A sprayer's fan motor, 33 kg with its centre 150 mm from its flange, hangs by that flange from the flat top of a 2 mm sheet-steel cone, and this part keeps the sheet from bending under jolts of 3 g. Everything is centred on the motor's axis: four M10 bolts on a 150 mm circle pass through part and sheet into the motor, whose 110 mm spigot stands 2 mm proud of the sheet; the flat ends at about 100 mm radius, where the cone slopes away, and the turning rotor comes within 31 mm of the sheet. It sits in damp, dusty air, and 150 are wanted each year.

The jolt's moment is 33 × 9.81 × 3 × 0.15 = 146 N m, or about 690 N on each bolt. In the bare sheet that force would act 25 mm from the slope. Over some 60 mm of width it gives around 430 MPa, and the cone's DC01 sheet may yield at as little as 140. A stiff ring welded to the sheet carries the force outward and leaves only about 5 mm of sheet to bend, at under 90 MPa.

I make it 190 mm across, which leaves those 5 mm of flat for the weld. At 6 mm thick its own stress is about 40 MPa, and the bolt heads still clear the rotor by some 18 mm. The 112 mm bore passes the spigot freely, since the cone does the centring. It is laser-cut from S235 plate with four 11 mm holes and needs no machining.

The model, in build123d:

```python
"""Motor ring. Stiffens the cone's flat, and carries the fan motor's overhang from its bolts out to the slope"""

import math
from build123d import *

FAN_MOTOR_PCD, FAN_SPIGOT = 150, 110
MOTOR_RING_D, MOTOR_RING_BORE, MOTOR_RING_T = 190, FAN_SPIGOT + 2, 6
UP = (0, 0, 1)
ON_FACE = (Align.CENTER, Align.CENTER, Align.MIN)
CLEAR = {3: 3.4, 4: 4.5, 5: 5.5, 6: 6.6, 8: 9, 10: 11, 12: 13.5, 16: 17.5, 20: 22}  # ISO 273


def polar(r, degrees):
    return r * math.cos(math.radians(degrees)), r * math.sin(math.radians(degrees))


def around(r, count, start=0):
    return [polar(r, start + 360 * k / count) for k in range(count)]


def at(point, z=UP, x=None):
    """A place whose z axis, and x axis if it matters, point as given."""
    return Location(Plane(origin=tuple(point), z_dir=tuple(z), **({"x_dir": tuple(x)} if x else {})))


def holes(d, points, way, depth):
    with Locations(*[at(p, way) for p in points]):
        Cylinder(d / 2, depth, align=ON_FACE, mode=Mode.SUBTRACT)


def through(d, points):
    """Holes along z through the whole piece."""
    holes(d, [(x, y, -500) for x, y in points], UP, 1000)


FAN_MOTOR_BOLTS = around(FAN_MOTOR_PCD / 2, 4, 45)

with BuildPart() as ring:
    Cylinder(MOTOR_RING_D / 2, MOTOR_RING_T, align=ON_FACE)
    Hole(MOTOR_RING_BORE / 2)
    through(CLEAR[10], FAN_MOTOR_BOLTS)

result = ring.part
```
